At the rear end of a transport robot's deck this piece ties a mast and a hoop handle together and carries the operator's buttons, 200 a year. From the centre line and the rear edge, it lies in a 372 x 56 mm recess of a 5 mm deck, flush with it, on a support flange level with the deck's underside that takes M5 screws at ±113, 45 mm in; the mast, 55 mm wide, passes down through it from the edge to 31 mm in, 28 mm handle tubes stand at ±165, 16 mm in, and a steel brace reaches 30.5 mm out from each side of the mast. It holds a stop button for a 22.3 mm hole at 85, 16 mm push buttons at ±125 and an M6 x 0.75 antenna socket at -85, all 15 to 17 mm in, and a 300 N push on the handle acts 540 mm above it.

To lie flush with the deck on a flange at the same level, the plate has to be as thick as the deck: 5 mm. I make it of S235, because mast, handle tubes and braces are all welded to it. It is a flat laser-cut piece of 370 x 55 mm, 1 mm clear of the recess.

The mast sits in a notch open to the rear, 55.4 mm wide. The plate slides onto the tube from the front and keeps it from turning. With 0.4 mm of play in a 5 mm thick plate the tube can still lean by 3 degrees, so a jig holds it upright for welding; 24 mm of plate stay whole in front of the notch to join the two halves.

Under each handle tube is a 7 mm hole, which vents the closed tube during welding and coating. The M5 holes are 6.2 mm wide to take up weld distortion. Button holes are cut to the fittings' own sizes, so nothing needs drilling later.

The part in CadQuery (millimetres):

```python
"""Foot plate.

x runs to the right from the centre line, y forward from the middle of the deck, whose rear edge is at y = -400, and z up from the plate's underside.
"""

import cadquery as cq

LENGTH = 800
DECK_T, COVER_T = 5, 1.2
SEAM = 0.4
END_Y = LENGTH / 2
MAST_W = 55
MAST_D = 30
MAST_Y = -END_Y + COVER_T + MAST_D / 2
HANDLE_X = 165
FOOT_X, FOOT_Y, FOOT_SCREW = 185, -345, (113, -355)
STOP_AT, ANTENNA_AT = (85, -383.5), (-85, -385)
BUTTON_AT, BUTTON_HOLE = (125, STOP_AT[1]), 16.2  # power on the right, reset on the left
SOCKET_Y = MAST_Y + MAST_D / 2
SIDES = (1, -1)  # right, left
WIDE = {4: 5, 5: 6.2, 8: 10}  # holes over the threads of a welded part

FOOT_SCREWS = [(s * FOOT_SCREW[0], FOOT_SCREW[1]) for s in SIDES]

result = (
    cq.Workplane("XY")
    .center(0, (FOOT_Y - END_Y) / 2)
    .rect(2 * FOOT_X, END_Y + FOOT_Y)
    .extrude(DECK_T)
    .edges("|Z")
    .fillet(2)
    .faces(">Z")
    .workplane(origin=(0, 0, 0))
    .moveTo(0, -END_Y)
    .rect(MAST_W + SEAM, 2 * (END_Y + SOCKET_Y))
    .cutThruAll()
    .pushPoints([STOP_AT])
    .hole(22.3)  # IEC 60947-5-1 D22
    .pushPoints([(s * BUTTON_AT[0], BUTTON_AT[1]) for s in SIDES])
    .hole(BUTTON_HOLE)
    .pushPoints([ANTENNA_AT])
    .hole(6.5)
    .pushPoints(FOOT_SCREWS)
    .hole(WIDE[5])
    .pushPoints([(s * HANDLE_X, MAST_Y) for s in SIDES])
    .hole(7)  # vents of the handle
)
```
